The control box of a lift platform has two long walls, one part used on both sides (60 a year), which stand on a base plate and carry a lid 362 mm long whose underside lies 226 mm above it. With the wall's middle and the base plate as datum, the plate has M5 threads at 100 mm either side and the lid has M4 screws at 165 mm either side, all 12 mm in from the wall's outer face, and end panels join at both edges. Seen from outside, M16 cable fittings enter at 66 mm right of the middle, 48 and 90 mm up, and at 135 mm right, 28, 70 and 112 mm up; two servo drives inside give off heat without a fan, and the hall is dry.

The wall has to stand, carry a lid and let air through, which folded sheet does in one piece. I laser-cut it from 1.52 mm DC01, which folds and spot-welds well, and fold a 20 mm rim inward at the bottom and the top. The rims stiffen the long edges and give the screws a seat.

The bottom rim has 5.5 mm holes for the M5 screws. Right above them the top rim has 8 mm holes, so that a long key reaches the lower screws from above. The lid's screws need thread that thin sheet cannot give, so the top rim has 5.4 mm holes for clinch nuts.

Heat leaves by convection: six slots near the bottom let air in, and sixteen between 150 and 195 mm let it out. They are 60 mm long but only 5 mm wide, to keep fingers out. Five 16.2 mm holes take the cable fittings. The cut edges are brushed before powder coating.

CAD program (build123d, mm):

```python
"""Box wall. Its outer face lies on z = 0; y is the height."""

from build123d import *

THICK = 12.7
SHEET = 1.52
BEND_R = 1.5
SHEET_BREAK = 0.25
CLEAR = {3: 3.4, 4: 4.5, 5: 5.5, 6: 6.6, 8: 9}
KEY_HOLE = 8
CHAIN_Y = -320
INSIDE = 40
OUTSIDE = INSIDE + THICK
FLANGE_T = 10
BELL_L = 105
BELL_RECESS = 3
GEAR_L = 120
SOCKET_AT = (101, 149)
BELL_AT = OUTSIDE + FLANGE_T - BELL_RECESS
GEAR_AT = BELL_AT + BELL_L
MOTOR_AT = GEAR_AT + GEAR_L
BOX_L = 362
BOX_H = 226
BOX_RIM = 20
LEAD_Y = [CHAIN_Y + MOTOR_AT + z for z in SOCKET_AT]
PORT_Y, PORT_D = 135, 16.2  # for M16 glands and sockets
PORTS = [(LEAD_Y[0], 48), (LEAD_Y[0], 90), (PORT_Y, 28), (PORT_Y, 70), (PORT_Y, 112)]
RIM_HOLE, RIM_SCREWS, LID_SCREWS, CLINCH_HOLE = 12, (-100, 100), (-165, 165), 5.4  # the key reaches the lower rim through the upper
VENT_L, VENT_W = 60, 5
VENTS = [(y, z) for y in (-120, -45, 45, 120) for z in (150, 165, 180, 195)] + [(y, z) for y in (-120, -45) for z in (25, 40, 55)]


def bent_section(*corners):
    """A sheet seen along its bends; the corners are those of its middle line."""
    with BuildSketch() as section:
        with BuildLine():
            FilletPolyline(*corners, radius=BEND_R + SHEET / 2)
        trace(line_width=SHEET)
    return section.sketch


def cut_edges(sheet):
    """Where the cut faces of a sheet, one thickness wide, meet its two skins."""
    across = [edge for edge in sheet.edges() if abs(edge.length - SHEET) < 0.001]
    cuts = [face for face in sheet.faces() if any(edge in across for edge in face.edges())]
    return [edge for face in cuts for edge in face.edges() if edge not in across]


WALL_SECTION = [(SHEET / 2, BOX_RIM), (SHEET / 2, SHEET / 2), (BOX_H - SHEET / 2, SHEET / 2), (BOX_H - SHEET / 2, BOX_RIM)]

section = bent_section(*WALL_SECTION)
with BuildPart() as wall:
    extrude(Plane.YZ * section, amount=BOX_L / 2, both=True)
    with BuildSketch():
        with Locations(*[(-y, z) for y, z in VENTS]):
            SlotOverall(VENT_L, VENT_W)
    extrude(amount=SHEET, mode=Mode.SUBTRACT)
    chamfer(cut_edges(wall.part), SHEET_BREAK)
    with Locations(*[(-y, z) for y, z in PORTS]):
        Hole(PORT_D / 2)
    for height, places, d in ((0, RIM_SCREWS, CLEAR[5]), (BOX_H, RIM_SCREWS, KEY_HOLE), (BOX_H, LID_SCREWS, CLINCH_HOLE)):
        with Locations(Plane.XZ.offset(-height)), Locations(*[(x, RIM_HOLE) for x in places]):
            Hole(d / 2, 2 * SHEET)

result = wall.part
```
